On a powered exercise glove, the pad side of the index and ring fingertips needs a soft cover that lifts the finger when the glove opens the hand.

Datum: the seam plane with the finger's back, Z up; Y runs to the tip from the last joint.

- Finger back: flat, 20 mm wide, with a round end at Y 27. The cover meets its rim.
- Band behind: ends at Y 0, rolled round the finger at R11 outside, about an axis 4.5 mm below the seam plane.
- Fingertips up to 18 mm wide and 12 mm thick must go in.
- Lifting load: 0.08 N m about the joint, or 6 N at 13 mm.
- Nothing hard or raised under the pad.
- Needed: 40,000 a year.

A flat blank would need darts to close round a fingertip, and their seams would lie under the pad. Stretch laminate, 1.5 mm thick and hot-pressed over a form, takes the double curve in one skin.

The section continues the band behind it: R11 outside, about the same axis 4.5 mm below the seam. It therefore wraps 228° of the finger, and its mouth at the seam is 2 × √(11² − 4.5²) = 20.1 mm wide, which fits the 20 mm back. The end is a ball of the same radius that reaches Y 27 at the level of the axis. At the seam it reaches only 16 + √(11² − 4.5²) = 26.0 mm, 1 mm short of the back's round end, so the stretch cloth must be drawn out by that 1 mm to the rim as it is sewn.

Inside, it is 19 mm wide and 14 mm deep under the finger's back, which takes the fingertip, and the cloth stretches for odd shapes. The rear is open toward the joint. The 6 N lift hangs on two straight flanks of 16 × 1.5 mm, which is 0.13 MPa at most.

The part in build123d (millimetres):

```python
"""Short finger cap."""

from build123d import *

CLOTH_T = 1.5
FINGER_W = 22
BACK_R = 6
SHORT_TIP = 27
CAP_RISE = BACK_R - CLOTH_T  # from a finger's axis to the underside of its back


def cap_form(width, length, rise, inset=0):
    """The pad of a digit's tip, round in section and at its end, up to its seam at z = 0."""
    r, nose = width / 2 - inset, length - width / 2
    with BuildPart() as part:
        with BuildSketch(Plane.XY.offset(-rise)):
            with BuildLine():
                rim = Polyline((r, nose), (r, 0), (0, 0), (0, nose + r))
                RadiusArc(rim @ 1, rim @ 0, r)
            make_face()
        revolve(axis=Axis((0, 0, -rise), (0, 1, 0)))
        split(bisect_by=Plane.XY, keep=Keep.BOTTOM)
    return part.part


def formed(form, *sizes, thickness=CLOTH_T):
    """A skin of even thickness on a form."""
    with BuildPart() as part:
        add(form(*sizes))
        add(form(*sizes, inset=thickness), mode=Mode.SUBTRACT)
    return part.part


result = formed(cap_form, FINGER_W, SHORT_TIP, CAP_RISE)
```
